Four sizes of linear slide need soft stops, two side by side at each end of the travel. One part has to suit every place.

- Seats are blind holes, 9.9 mm in diameter. The part must stand 2 to 7.5 mm proud of the surrounding face, depending on the place.
- The seat's depth makes up the rest of 12 mm.
- Where it stands out 2 mm, the mouth of the hole is opened to 12.5 mm for 4 mm of its depth; where it stands out 3 mm, for 3 mm. At both it is squeezed flush with the face.
- The shortest length gripped by a seat is 4.5 mm, the longest 7.5 mm.
- A flat aluminium face strikes the part squarely and squeezes it by 2 to 3 mm before metal meets metal. In some places a recess or an edge of that face leaves up to 2.2 mm of the part's rim unstruck.
- Worst overrun: 31 kg at 500 mm/s on a pair.

It must stay in when struck, without glue, and a fitter must be able to push it in. Oil is present. Volume: 6,400 a year.

At 6,400 a year a mould pays, and it forms the grip in the same shot. TPU is tough, springy and stands oil.

The body is 10 mm in diameter and 12 mm long. Two rings near the hidden end stand 0.15 mm higher, sloped towards the hole and steep behind, so the bumper goes in more easily than it comes out. They end 4.0 mm from the bottom, so even the shallowest grip of 4.5 mm holds both. The mould parts in a plane through the axis, which frees the rings.

A tapered core, 4 mm wide and 8 mm deep, opens at the hidden end. It leaves a 3 mm wall and a solid 4 mm head, where a full plug would sink as it cools. The chamfer at the bottom leads it in.

A groove 1 mm wide and 0.6 mm deep runs up the side, from the bottom to 8 mm, through both rings and midway between the parting lines. Without it the bumper would seal its blind hole as it goes in, and the air shut in behind it would push back with about 25 to 45 N and could work it out again. The groove ends 0.5 mm beyond the longest grip. It is deeper than the chamfer, so it opens through the bottom face, and it leaves 2.4 mm of wall.

The bumper is too big for the seats where it stands out 3 mm, as the brief gives them. TPU hardly shrinks under pressure, and 845 mm³ of it must go into 77 × 6 + 123 × 3 = 831 mm³, so it jams about 0.1 mm before metal meets metal. The designer of those seats is asked to make their 12.5 mm mouth 4.5 mm deep. That gives 77 × 4.5 + 123 × 4.5 = 900 mm³ and still leaves 4.5 mm of grip.

The worst overrun puts 31 × 0.5² / 2 / 2 = 1.9 J on each bumper, which is too much. With 3 mm of squeeze a pair should stop that mass from about 350 mm/s, by estimate; this is to be tested, and the drive's limits must cover the rest.

CAD program (FreeCAD, mm):

```python
"""Bumper."""

import FreeCAD as App
import Part
from FreeCAD import Vector

LEAD_IN = 0.5
BUMPER_D = 10
BUMPER_L = 12
BUMPER_CORE = (4, 8)
BUMPER_BARB, BUMPER_BARBS = 0.15, (0.8, 2.8)  # two rings that grip in the seat: height, places
BUMPER_VENT = (1, 0.6, 8)  # a groove that lets the air out of the seat: width, depth, upper end


def turned(points):
    """A body of revolution about z through (radius, z)."""
    corners = [Vector(u, 0, v) for u, v in points]
    face = Part.Face(Part.makePolygon(corners + corners[:1]))
    return face.revolve(Vector(0, 0, 0), Vector(0, 0, 1), 360)


def rims(shape, z):
    """The circular edges at height z."""
    return [e for e in shape.Edges if isinstance(e.Curve, Part.Circle) and abs(e.CenterOfMass.z - z) < 1e-4]


r, (core, depth) = BUMPER_D / 2, BUMPER_CORE
vent_width, vent_depth, vent_end = BUMPER_VENT
barbs = [p for z in BUMPER_BARBS for p in ((r, z), (r + BUMPER_BARB, z + 1), (r, z + 1.2))]
bumper = turned([(0, depth), (core / 2 - 0.2, depth), (core / 2, 0), (r - LEAD_IN, 0), (r, LEAD_IN), *barbs, (r, BUMPER_L), (0, BUMPER_L)])
bumper = bumper.makeFillet(0.5, rims(bumper, depth))
bumper = bumper.makeFillet(0.8, rims(bumper, BUMPER_L))

# the mould parts in the plane y = 0
vent = Part.makeBox(vent_width, 2 * vent_depth, 2 * vent_end, Vector(-vent_width / 2, r - vent_depth, -vent_end))
bumper = bumper.cut(vent)

result = bumper
Part.show(result)
```
